Two gears of this kind pass the drive from wrist motors to their shafts at the rear of a robot's forearm. Each meshes with a 20-tooth pinion of module 1.5 at 69 mm between centres, and with a wheel of 46 teeth at 88.5 mm or of 36 teeth at 81 mm. Above the shoulder of its fixed 25 mm axle there are 36 mm for the gear and two ball bearings of 25 x 47 x 12 mm. One gear's mates lie from 0 to 16 mm, the other's from 20 to 36 mm, and each gear's rim passes 40 mm from the other's axle. The housing wall has draft, and comes within 60.4 mm of the axle's line. Tooth force peaks at 1,400 N per mesh, both ways, at 6 m/s in grease. Make 800 a year.

All the centre distances agree on 72 teeth, 111 mm over the tips. The useful choice is to make both gears alike: the teeth fill the first 16 mm of a body 36 mm long, and turning it end for end puts them in the other plane. That leaves 4 mm between the two rims.

The hub is 58 mm across, so the other rim clears it by 11 mm. A bearing sits in each end, in a 46.99 mm seat 12 mm deep, with 5.5 mm of wall round it. A 42 mm bore between the seats gives each outer ring a shoulder. Bearings 24 mm apart keep the gear from tilting, although its teeth lie nearly over one of them.

An idler's teeth bend both ways. At 1,400 N / (16 × 1.5) = 58 MPa, times a form factor of about 2.3, they see 135 MPa, which case-hardened 16MnCr5 bears. It is turned and hobbed, then ground in both seats after hardening.

The model, in CadQuery:

```python
"""Idler."""

import math
import cadquery as cq

LEAD = 0.5  # lead-in chamfer of seats, spigots and shaft ends

# the gear
MODULE, TEETH, WIDTH = 1.5, 72, 16
BACKLASH = 0.12
RADIUS = MODULE * TEETH / 2
TIP = RADIUS + MODULE

# its two 6005 bearings
BEARING_WIDTH = 12
SEAT = 47 - 0.01  # tight in its housing

WHEEL_X = {"B": 158, "R": 178}  # where the teeth begin
IDLER_LONG = WHEEL_X["R"] + WIDTH - WHEEL_X["B"]
HUB_D, BORE_D = 58, 42


def polar(radius, angle):
    return radius * math.cos(math.radians(angle)), radius * math.sin(math.radians(angle))


def flank(radius):
    """Half the angle that an involute tooth of 20 degrees fills at that radius."""
    pressure = math.radians(20)
    there = math.acos(min(RADIUS * math.cos(pressure) / radius, 1))
    return math.degrees((math.pi * MODULE - BACKLASH) / (4 * RADIUS) + math.tan(pressure) - pressure - math.tan(there) + there)


def tooth_gaps():
    """The gaps of a spur gear with a tooth on +x."""
    root, tip, pitch = RADIUS - 1.25 * MODULE, RADIUS + 1.1 * MODULE, 360 / TEETH
    middle = (root + tip) / 2
    gaps = cq.Workplane("XY").circle(TIP + MODULE).moveTo(*polar(root, -flank(root)))
    for k in range(TEETH):
        angle = k * pitch
        gaps = (
            gaps.threePointArc(polar(middle, angle - flank(middle)), polar(tip, angle - flank(tip)))
            .threePointArc(polar(tip, angle), polar(tip, angle + flank(tip)))
            .threePointArc(polar(middle, angle + flank(middle)), polar(root, angle + flank(root)))
            .threePointArc(polar(root, angle + pitch / 2), polar(root, angle + pitch - flank(root)))
        )
    return gaps.close().extrude(WIDTH)


# half section of (radius, z), with a lead-in on each outer corner
hub, seat, bore = HUB_D / 2, SEAT / 2, BORE_D / 2
profile = [
    (TIP - LEAD, 0),
    (TIP, LEAD),
    (TIP, WIDTH - LEAD),
    (TIP - LEAD, WIDTH),
    (hub, WIDTH),
    (hub, IDLER_LONG - LEAD),
    (hub - LEAD, IDLER_LONG),
    (seat + LEAD, IDLER_LONG),
    (seat, IDLER_LONG - LEAD),
    (seat, IDLER_LONG - BEARING_WIDTH),
    (bore + LEAD, IDLER_LONG - BEARING_WIDTH),
    (bore, IDLER_LONG - BEARING_WIDTH - LEAD),
    (bore, BEARING_WIDTH + LEAD),
    (bore + LEAD, BEARING_WIDTH),
    (seat, BEARING_WIDTH),
    (seat, LEAD),
    (seat + LEAD, 0),
]
blank = cq.Workplane("XZ").polyline(profile).close().revolve(360, (0, 0), (0, 1))

result = blank.cut(tooth_gaps())
```
